Inside a robot's hollow upper arm, a 21 mm conduit needs an anchor near each end, with an 8 mm air hose and a 4 mm cable beside it. They are held by cable ties 5 mm wide, and a loop may tug with 50 N. Each anchor bridges two cast bosses, 14 mm across and 66 mm apart, with 5.5 mm holes right through the wall; M5 screws come in from outside, and no tool reaches their inner ends. The conduit runs over the middle between the bosses, and the hose and cable 15 mm to one side. The cable way is at least 91 mm wide there. Two go into each arm, so 2,000 a year.

With no room for a spanner inside, the bar has to be its own nut. It is a flat steel strip with an M5 thread at either end, 66 mm apart, and 5 mm thick so that each thread has six turns. At 80 mm long it covers both bosses and still enters the 91 mm way.

Four slots of 4 x 6 mm take the ties. The inner two, 10 mm either side of the middle, hold the conduit. With the next one out, at 22 mm, each makes a pair for hose and cable. The pattern is symmetrical, so the bar can't be fitted the wrong way round.

At a slot, 8 of the 14 mm width remain. A 50 N tug in the middle bends the bar with 50 x 66 / 4 = 825 N mm, about 25 MPa even there. Laser-cut mild steel, zinc plated, is enough.

CAD program (CadQuery, mm):

```python
"""Tie bar. Conduit, air hose and gripper cable are tied to it inside the arm"""

import cadquery as cq

TIE_SLOT, TIE_SLOTS = (4, 6), (-22, -10, 10, 22)
TIE_BAR = (80, 14, 5)
TIE_BAR_SCREWS = 66
TIE_BAR_THREADS = 5  # tapped through

bar = (
    cq.Workplane("XY")
    .box(*TIE_BAR, centered=(True, True, False))
    .edges("|Z")
    .fillet(3)
    .faces(">Z")
    .workplane(origin=(0, 0, 0))
    .pushPoints([(x, 0) for x in TIE_SLOTS])
    .rect(*TIE_SLOT)
    .cutThruAll()
    .pushPoints([(-TIE_BAR_SCREWS / 2, 0), (TIE_BAR_SCREWS / 2, 0)])
    .hole(TIE_BAR_THREADS)
)

result = bar
```
